- Body round the stator of a 1.5 N m servo motor. It carries about 100 W of heat to the flange and air. Datum: front face, z = 0; top is 90°.
- Stator stack: 64.1 mm outside, z = 15 to 65. A keyway 2 mm wide at the top has its floor 30.8 mm from the axis. Peak torque 4.87 N m.
- Front flange: 63 mm register, 7.5 mm long, with O-ring; eight M2.5 screws.
- Rear bearing carrier: face at z = 73.5; 64 mm register, 8.1 mm long, with O-ring; eight M3 screws.
- Both screw sets: 75 mm circle, 13.5° either side of each diagonal. A 2 mm dowel at each end, 34.5 mm below the axis, projects up to 3 mm.
- Mounting bolts pass the corners, 49.2 mm from the axis.
- Nameplate on top: four 1.4 mm pins, 66 x 30 mm apart, centred at z = 36, 7 mm off centre.
- Hosed down; housing up to about 120 °C; 1,000 a year.

The section is constant apart from its bores, so it is extruded in 6063-T6 and sawn. The grooves then come free of machining, and 1,000 pieces use about 74 m a year.

The outline is 75 mm square. Scalloped corners leave 10.8 mm from a bolt's centre to the nearest wall. Five grooves a side and four above and below add cooling surface, yet leave about 2.9 mm of wall over the stack's seat.

The 63 mm front bore opens to 64 mm at z = 15, which makes the stack's shoulder. The stack is shrunk in with 0.1 mm interference. Aluminium grows more than steel, so the grip slackens when hot. A 2 mm radial hole at z = 40 therefore takes a pin into the keyway. It sees 4.87 / 0.032 = 152 N. This hole goes right through the wall, so the pin is set wet with a sealing compound for 175 °C, which also fills the hole above it and keeps the hose's water out of the winding.

Conical mouths lead the O-rings in. The dowel holes are 2.2 mm, since the bores centre the neighbours and the dowels only orient them. The nameplate's pins land clear of the grooves.

CAD program (build123d, mm):

```python
"""Stator housing. z = 0 is the end that meets the flange."""

import math
from build123d import *

PITCH = {2.5: 0.45, 3: 0.5, 5: 0.8, 8: 1.0}
LEAD_IN = 0.5  # depth of the bores' conical mouths, on the radius
EDGE_BREAK = 0.3
FLANGE_T = 10
SCREW_CIRCLE = 75
SCREW_SPREAD = 13.5  # degrees to each side of a diagonal
SIDE_SCREWS = [diagonal + way * SCREW_SPREAD for diagonal, way in ((45, -1), (135, 1), (225, -1), (315, 1))]
TOP_SCREWS = [90 - angle for angle in SIDE_SCREWS]
FLANGE_SCREW = 2.5
BODY, BODY_FLAT, SCALLOP_R, BODY_EDGE_R = 75, 48, 6, 0.5
GROOVE_W, GROOVE_R = 4, 0.4
SIDE_GROOVE_PITCH, SIDE_GROOVE_DEPTHS = 7.5, (4.5, 3, 2, 3, 4.5)
TOP_GROOVE_PITCH, TOP_GROOVE_DEPTHS = 8, (3.5, 2, 2, 3.5)  # the underside has the same
HOUSING_L = 73.5
HOUSING_AT = FLANGE_T
FRONT_BORE = 63
STATOR_D = 64
RELIEF_W, RELIEF_H = 1.5, 0.3  # at the stator's shoulder
BORE_LEAD_L = 1  # the O-ring's lead-in is this long and LEAD_IN deep
DOWEL_D = 2
DOWEL_R = 34.5
DOWEL_HOLE = 2.2
DOWEL_HOLE_L = 3.5
BODY_SCREW = 3
FRONT_THREAD_L = 7
REAR_THREAD_L = 9.5
LAMINATIONS, LAMINATION_T = 100, 0.5
STACK_AT = 25
STACK_L = LAMINATIONS * LAMINATION_T
STATOR_PIN_AT = STACK_AT + STACK_L / 2
PLATE_AT, PLATE_Y = 46, 7  # it lies off the centre line, with its pins in two lands
PLATE_PINS = (66, 30)
PIN_D = 1.4
PIN_HOLE_L = 3.2
UP = (Align.CENTER, Align.CENTER, Align.MIN)


def polar(radius, angle, z=0):
    return radius * math.cos(math.radians(angle)), radius * math.sin(math.radians(angle)), z


def screw_points(angles, z=0):
    return [polar(SCREW_CIRCLE / 2, angle, z) for angle in angles]


def bore(diameter, z0, z1):
    with Locations((0, 0, z0)):
        Cylinder(diameter / 2, z1 - z0, align=UP, mode=Mode.SUBTRACT)


def tapped_hole(size, depth):
    """A blind thread, drilled three pitches deeper."""
    Hole(size / 2, depth)
    Hole((size - PITCH[size]) / 2, depth + 3 * PITCH[size])


def oring_lead_in(register, z, way):
    """The cone at a bore's mouth; way is 1 where the mouth looks along +z."""
    wide, narrow = register / 2 + LEAD_IN, register / 2
    with Locations((0, 0, z - way * BORE_LEAD_L / 2)):
        Cone(*(narrow, wide)[::way], BORE_LEAD_L, mode=Mode.SUBTRACT)


def body_outline(top=BODY / 2):
    """The body's section: a square with a scallop at each corner, which clears the mounting bolts."""
    with BuildSketch() as outline:
        with Locations((0, top)):
            Rectangle(BODY, BODY / 2 + top, align=(Align.CENTER, Align.MAX))
        with GridLocations(BODY, BODY, 2, 2):
            RectangleRounded(BODY - BODY_FLAT, BODY - BODY_FLAT, SCALLOP_R, mode=Mode.SUBTRACT)
        fillet([v for v in outline.vertices() if max(abs(v.X), abs(v.Y)) > top - 1e-3], BODY_EDGE_R)
    return outline.sketch


def finned_outline(grooved_top):
    """The extruded section, with its cooling grooves."""
    faces = [(0, SIDE_GROOVE_PITCH, SIDE_GROOVE_DEPTHS), (180, SIDE_GROOVE_PITCH, SIDE_GROOVE_DEPTHS),
             (270, TOP_GROOVE_PITCH, TOP_GROOVE_DEPTHS)] + [(90, TOP_GROOVE_PITCH, TOP_GROOVE_DEPTHS)] * grooved_top
    with BuildSketch() as outline:
        add(body_outline())
        for angle, pitch, depths in faces:
            for k, depth in enumerate(depths):
                with Locations(Rot(0, 0, angle) * Pos(BODY / 2, pitch * (k - (len(depths) - 1) / 2))):
                    Rectangle(2 * depth, GROOVE_W, mode=Mode.SUBTRACT)
        fillet([v for v in outline.vertices() if min(abs(v.X), abs(v.Y)) < BODY_FLAT / 2 - 2 * BODY_EDGE_R], GROOVE_R)
    return outline.sketch


with BuildPart() as housing:
    extrude(finned_outline(grooved_top=True), amount=HOUSING_L)
    bore(FRONT_BORE, 0, HOUSING_L)
    bore(STATOR_D, STACK_AT - HOUSING_AT, HOUSING_L)  # the stack stops on this shoulder
    bore(STATOR_D + 2 * RELIEF_H, STACK_AT - HOUSING_AT, STACK_AT - HOUSING_AT + RELIEF_W)
    oring_lead_in(FRONT_BORE, 0, -1)
    oring_lead_in(STATOR_D, HOUSING_L, 1)
    with Locations(*screw_points(SIDE_SCREWS + TOP_SCREWS)):
        tapped_hole(FLANGE_SCREW, FRONT_THREAD_L)
    with Locations(*screw_points(SIDE_SCREWS + TOP_SCREWS, HOUSING_L)):
        tapped_hole(BODY_SCREW, REAR_THREAD_L)
    with Locations((0, -DOWEL_R, 0), (0, -DOWEL_R, HOUSING_L)):
        Hole(DOWEL_HOLE / 2, DOWEL_HOLE_L)
    with Locations(Location((PLATE_Y, BODY / 2, PLATE_AT - HOUSING_AT), (-90, 0, 0))):
        with GridLocations(PLATE_PINS[1], PLATE_PINS[0], 2, 2):
            Hole(PIN_D / 2, PIN_HOLE_L)
    with Locations(Location((0, BODY / 2, STATOR_PIN_AT - HOUSING_AT), (-90, 0, 0))):
        CounterSinkHole(DOWEL_D / 2, DOWEL_D / 2 + EDGE_BREAK, BODY / 2, counter_sink_angle=90)

result = housing.part
```
